The arm of an air clamp reaches from the piston rod to the workpiece and swings 90 degrees at up to 1,500 degrees/s. Taking the point where the rod's axis meets the arm's underside as origin, the rod enters with a 1:5 taper, 12.8 mm across at z = 0 and 6.6 mm long, whose M6 thread runs from z = 2.1 down to -7.9 for an M6 x 16 cap screw with a 10 mm head; an M6 clamp bolt, locked by a nut on the underside, stands 30 mm out. The bolt pushes up with 337 N, a blocked swing puts 4.4 N m on the taper, the user must be able to free the arm and set it to any direction, and no corner may pass 45 mm from the axis; 3,000 a year.

A plain socket on the rod's taper allows any direction. At 6 N m the screw pulls with about 5 kN, and at a friction of 0.12 the taper holds about 16.6 N m, well over the 4.4 needed.

That grip also tries to split the socket. In a 16 mm wide arm the walls beside it average 1.9 mm and see roughly 290 MPa, so the stock is bright drawn C45, which yields at 500 MPa. The arm is sawn from 16 mm square bar, milled, bored and blackened.

The socket is 7 mm deep, so the rod never bottoms. The screw's head sits in a counterbore at z = 10, which gives 8 mm of thread in the rod. The 3 mm web between takes an M8 × 1 thread, for a screw that jacks the arm off.

The arm ends 39 mm out and sweeps about 40 mm. Its top slopes down 4 mm over the last 18 mm, where bending is small and weight costs most in the swing, and still leaves 14 mm of height for the bolt's thread.

CAD program (build123d, mm):

```python
"""Arm. Its origin is where the rod's axis meets the underside."""

import math
from build123d import *

EDGE = 0.3
TAPER, TAPER_D, TAPER_SEAT = 1 / 5, 12.8, 6.6  # self-holding; its diameter at the arm's underside and its length in the arm
ARM_L, ARM_W, ARM_H, HEEL, REACH = 48, 16, 16, 9, 30
SLOPE_L, SLOPE_DROP = 18, 4
ARM_CBORE, ARM_CBORE_H = 11, 6
JACK = 8  # the arm screw passes through this thread; an M8 x 1 screw in it lifts the arm off the taper
SOCKET_H, SOCKET_CORNER = TAPER_SEAT + 0.4, 0.4
BOLT = 6
BOLT_CSK = 6.8
TIP = HEEL - ARM_L
SLOPE = math.degrees(math.atan2(SLOPE_DROP, SLOPE_L))
BOLT_MOUTH_Z = ARM_H - SLOPE_DROP + (-REACH - TIP) * SLOPE_DROP / SLOPE_L


def taper_radius(depth):
    """Radius of the rod's taper at this depth in the arm."""
    return (TAPER_D - depth * TAPER) / 2


def section(*points):
    """Half the section of a turned shape, from (radius, z) points."""
    with BuildSketch(Plane.XZ, mode=Mode.PRIVATE) as half:
        with BuildLine():
            Polyline(*points, close=True)
        make_face()
    return half.sketch


def facing(at, way):
    """A place on a face that looks that way."""
    return Plane(origin=at, z_dir=way).location


with BuildPart() as socket:
    revolve(section((0, 0), (taper_radius(0) + EDGE, 0), (taper_radius(EDGE), EDGE), (taper_radius(SOCKET_H), SOCKET_H), (0, SOCKET_H)), Axis.Z)
    fillet(socket.edges().sort_by(Axis.Z)[-1], SOCKET_CORNER)
with BuildPart() as arm:
    with BuildSketch(Plane.XZ):
        Polygon((TIP, 0), (HEEL, 0), (HEEL, ARM_H), (TIP + SLOPE_L, ARM_H), (TIP, ARM_H - SLOPE_DROP), align=None)
    extrude(amount=ARM_W / 2, both=True)
    crease = arm.edges().filter_by(Axis.Y).group_by(Axis.Z)[-1].sort_by(Axis.X)[0]
    chamfer([edge for edge in arm.edges() if not edge.is_same(crease)], EDGE)
    # The taper lets the arm be set to any direction
    add(socket.part, mode=Mode.SUBTRACT)
    with Locations((0, 0, ARM_H)):
        CounterBoreHole(JACK / 2, ARM_CBORE / 2, ARM_CBORE_H)
    # Thread of the clamp bolt, countersunk square to each face
    with Locations(facing((-REACH, 0, 0), (0, 0, -1))):
        CounterSinkHole(BOLT / 2, BOLT_CSK / 2, ARM_H, 90)
    with Locations(Location((-REACH, 0, BOLT_MOUTH_Z), (0, -SLOPE, 0))):
        CounterSinkHole(BOLT / 4, BOLT_CSK / 2, BOLT / 2, 90)

result = arm.part
```
